- Job: stop a chuck's jaw screw from travelling while it turns. It must come out again from the back for service.
- Datum: the back face of the iron body, which seats on the spindle flange, so nothing may stand proud.
- Hole in the body: 30 mm H7, 48 mm deep, ending at the screw's axis; its mouth is 40 mm H7, 10 mm deep.
- Screw: crosses the hole at right angles in a 32 mm bore. Its neck is 16 mm in diameter and 14 mm wide, with 0.8 mm corner radii, between shoulders 28.9 mm across.
- A jaw slides over the hole, 56 mm from the datum.
- Two M6 x 12 cap screws stand 21 mm either side of the hole's centre, square to the jaw screw. Their 10 mm heads seat 7 mm deep.
- Load: 29 kN along the jaw screw, either way, with rubbing at the shoulders.
- 4,800 a year.

A round hole asks for a round plug, so I turn it from 20MnCr5 bar and mill the rest. The head stops it at the right depth, 0.5 mm below the datum.

The tongue is 13.7 mm thick, for 0.3 mm play in the neck. Its U seat is 17.6 mm wide, to clear the neck's corner radii. The prongs reach 5.5 mm past the screw's axis and stay 2.5 mm short of the jaw.

The thrust acts about 11 mm above the tongue's root: 29,000 x 11 / 876 = 364 MPa in bending, which the tough core can take. A 2 mm fillet eases the root. The tongue is case-hardened and ground, because the shoulders rub on it.

Two ledges in the head take the cap screws: their heads hold the fork down and their shanks stop it turning. With g6 fits it pushes in by hand, and an M8 thread in the back draws it out.

CAD program (OpenSCAD, mm):

```openscad
// Thrust fork. Along z from its back end; the screw runs along x.

$fn = 96;
eps = 0.01;

body_t = 88;
relief_w = 3;
screw_z = -40;
neck_d = 16;
neck_w = 14;
neck_fillet = 0.8;
fork_d = 30;
fork_head_d = 40;
fork_play = 0.02;
fork_sunk = 0.5;
fork_chamfer = 1;
fork_head_depth = 10;
fork_hole_depth = body_t + screw_z;
undercut_d = 29.4;
pull_d = 8;
pull_pitch = 1.25;
pull_tap_depth = 10;
pull_drill_depth = 14;
tongue_play = 0.3;
seat_d = neck_d + 2 * neck_fillet;
prong_h = 5.5;
tongue_root = 16.5;
root_fillet = 2;
fork_seat_z = fork_hole_depth - fork_sunk;
fork_head_h = fork_head_depth - fork_sunk;
keep_span = 42;
keep_seat_d = 11;
keep_seat_depth = 7;
keep_clear_d = 6.6;

top = fork_seat_z + prong_h;
root = fork_seat_z - tongue_root;

// Head, undercut and shank, turned in one profile
module blank() {
    head_r = (fork_head_d - fork_play) / 2;
    fork_r = (fork_d - fork_play) / 2;
    rotate_extrude()
        polygon([
            [0, 0],
            [head_r - fork_chamfer, 0],
            [head_r, fork_chamfer],
            [head_r, fork_head_h - fork_chamfer],
            [head_r - fork_chamfer, fork_head_h],
            [undercut_d / 2, fork_head_h],
            [undercut_d / 2, fork_head_h + relief_w],
            [fork_r, fork_head_h + relief_w],
            [fork_r, top - fork_chamfer],
            [fork_r - fork_chamfer, top],
            [0, top]
        ]);
}

// Counterbored hole, up from z = 0
module counterbore(d, seat_d, seat_depth, depth) {
    translate([0, 0, -eps]) {
        cylinder(d = d, h = depth + eps);
        cylinder(d = seat_d, h = seat_depth + eps);
    }
}

difference() {
    blank();

    // Tongue, with the seat for the neck
    rotate([90, 0, 0])
        linear_extrude(2 * fork_d, center = true)
            for (side = [-1, 1])
                translate([side * (neck_w - tongue_play + fork_d) / 2, root + top / 2])
                    offset(r = root_fillet) offset(delta = -root_fillet)
                        square([fork_d, top], center = true);
    rotate([90, 0, 90])
        linear_extrude(2 * fork_d, center = true)
            hull()
                for (z = [fork_seat_z, top + prong_h])
                    translate([0, z]) circle(d = seat_d);

    // From the back: ledges for the lock screws, and a thread to pull it by
    for (side = [-1, 1])
        translate([0, side * keep_span / 2, 0])
            counterbore(keep_clear_d, keep_seat_d, keep_seat_depth - fork_sunk, fork_head_h + eps);
    counterbore(round(10 * (pull_d - pull_pitch)) / 10, pull_d, pull_tap_depth, pull_drill_depth);
}
```
